- Joins a small electronics housing to the wall of a motor's terminal box, carries its leads through, and earths it.
- Datum: centre of the flat pad on the box, z outwards.
- Box: opening 18.2 mm, narrowing to 17.6 at 8 mm depth; four M3 threads at (±12, ±12). A 2 mm gasket on the pad wants squeezing to 1.6.
- Housing: flat face at z = 8.5, with a slot 3.8 x 9.2 mm, 3.5 deep, its centre at x = 13.5 and its long side along y.
- A hollow M14 screw, 20 mm under its 17 mm head, comes from inside the box and needs 6 mm in the housing.
- O-ring 18 x 1.5 between this piece and the housing.
- M3 heads 2.4 mm high must fit under the housing.
- Load: 3.4 Nm about z, from a pulled cable.
- IP55, 5,000 a year.

One piece has to seal twice, conduct and resist turning. Zinc die-casting gives the fine detail without machining.

The plate is 32 mm square and 2.7 thick. Four feet, 1.6 mm high, stand on the pad round the screws, so they set the gasket's squeeze and make the earth contact. A neck 4.2 mm long lifts the housing clear of the M3 heads. Its face has a groove 1.15 mm deep, which squeezes the 1.5 mm O-ring by 23%.

A pilot 7 mm long enters the box, and the hollow screw's head bears on its end. From there a 20 mm screw reaches 6.1 mm into the housing. The bore through the middle is 14.2 mm at its narrowest.

The screw alone could let the housing turn. An oblong peg, 3.6 x 9 mm and 3 high, takes 3.4 Nm at 13.5 mm: 250 N, or 8 MPa in shear.

The part in build123d (millimetres):

```python
"""Module flange. z = 0 lies on the gasket; the feet limit its squeeze."""

import math
from build123d import *

DRAFT = 1.5  # default of posts(); each call below gives its own
DIE_DRAFT = 1  # pressure die castings
GASKET_GAP = 1.6
MODULE_SQUARE, MODULE_SCREW, MODULE_PLATE_T, MODULE_NECK_L = 32, 12, 2.7, 4.2
MODULE_NECK_D = 24
MODULE_PILOT_D, MODULE_PILOT_L, MODULE_FOOT_R = 17.6, 7, 3
NIPPLE_D = 14
NECK_RING, NECK_GROOVE = (18, 1.5), 1.15  # O-ring in the neck's face
PEG, PEG_L, PEG_Y = (3.6, 9), 3, 13.5  # keeps the housing from turning


def slope(degrees):
    return math.tan(math.radians(degrees))


def corners(x, y):
    return [(x, y), (-x, y), (-x, -y), (x, -y)]


def outline(points, plane=Plane.XZ, radius=0):
    """A polygon; on the default plane its points are (radius, z) of a turned section."""
    with BuildSketch(plane) as sketch:
        Polygon(*points, align=None)
        if radius:
            fillet(sketch.vertices(), radius)
    return sketch.sketch


def rounded(length, width, radius, plane=Plane.XY, centre=(0, 0)):
    with BuildSketch(plane) as sketch:
        with Locations(centre):
            RectangleRounded(length, width, radius)
    return sketch.sketch


def posts(places, radius, z_root, z_tip, draft=DRAFT, mode=Mode.ADD):
    """Round bosses or cored holes along z, of that radius at the tip and wider at the root."""
    length = abs(z_tip - z_root)
    radii = (radius + length * slope(draft), radius)
    with Locations(*[(x, y, (z_root + z_tip) / 2) for x, y in places]):
        Cone(*(radii if z_tip > z_root else radii[::-1]), length, mode=mode)


MODULE_SCREWS = corners(MODULE_SCREW, MODULE_SCREW)
MODULE_DRAFT = 0.7
MODULE_SHOULDER = MODULE_PLATE_T + MODULE_NECK_L

r, floor = sum(NECK_RING) / 2, MODULE_SHOULDER - NECK_GROOVE
with BuildPart() as part:
    extrude(rounded(MODULE_SQUARE, MODULE_SQUARE, 3), MODULE_PLATE_T, taper=2)
    posts([(0, 0)], MODULE_NECK_D / 2 - 0.2, MODULE_PLATE_T, MODULE_SHOULDER, 2)
    extrude(rounded(PEG[0] + 0.9, PEG[1] + 0.9, 1.5, Plane.XY.offset(MODULE_PLATE_T), (PEG_Y, 0)), MODULE_NECK_L, taper=2)
    extrude(rounded(*PEG, 1.2, Plane.XY.offset(MODULE_SHOULDER), (PEG_Y, 0)), PEG_L, taper=2)
    posts([(0, 0)], MODULE_PILOT_D / 2 - 0.2, 0, -MODULE_PILOT_L, DIE_DRAFT)
    posts(MODULE_SCREWS, MODULE_FOOT_R, 0, -GASKET_GAP, 3)
    revolve(outline([(r - 1.05, MODULE_SHOULDER), (r - 0.95, floor), (r + 0.95, floor), (r + 1.05, MODULE_SHOULDER)]), Axis.Z, mode=Mode.SUBTRACT)
    posts([(0, 0)], NIPPLE_D / 2 + 0.1, MODULE_SHOULDER, -MODULE_PILOT_L, MODULE_DRAFT, Mode.SUBTRACT)
    posts(MODULE_SCREWS, 1.7, MODULE_PLATE_T, -GASKET_GAP, DIE_DRAFT, Mode.SUBTRACT)

result = part.part
```
